Operators want to watch the machine work through its hood. Please design the pane.

The hood is thin aluminium sheet, 1,024 mm wide and flat from z = 1,058 to 1,454 above the floor. Its opening is 970 wide and centred, from z = 1,098 to 1,390, with 12 mm corners. The pane goes on the outside and stands on a ledge at z = 1,082. Fixed pillars stand 3 mm beyond the hood on each side.

Someone may lean on it with 100 N; the nearest moving part is 300 mm behind. If it breaks, it mustn't throw splinters. Bright lamps flash inside and shouldn't dazzle. The hood is lifted by hand, so keep it light. The room may warm by 30 K. No screws should show. We need 300 a year.

Polycarbonate doesn't splinter and weighs half as much as glass: at 4 mm the pane comes to 1.6 kg. Smoked sheet takes the edge off the lamps. It is a plain rectangle, 1,024 x 320 mm with 2 mm corners, routed from sheet, so it needs no mould.

It overlaps the opening by 27 mm at the sides, 16 below and 12 above. That border takes a foam bonding tape, which hides behind the pane and needs no holes for cracks to start from.

Over 30 K each end grows by 65 x 10⁻⁶ x 512 x 30 = 1 mm. The pillars are 3 mm away, and the soft tape lets the pane slide on the aluminium.

A push of 100 N in the middle bows it by about 11 mm, against 300 mm of room.

CAD program (OpenSCAD, mm):

```openscad
// Window.

$fn = 96;

HOOD_HALF = 512;
HOOD_Y = -812;
WINDOW_Z = [1082, 1402];
WINDOW_T = 4;
TAPE_T = 1;
CORNER_R = 2;

module pane() {
    translate([0, HOOD_Y - TAPE_T, (WINDOW_Z[0] + WINDOW_Z[1]) / 2])
        rotate([90, 0, 0])
            linear_extrude(height = WINDOW_T)
                offset(r = CORNER_R)
                    offset(delta = -CORNER_R)
                        square([2 * HOOD_HALF, WINDOW_Z[1] - WINDOW_Z[0]], center = true);
}

pane();
```
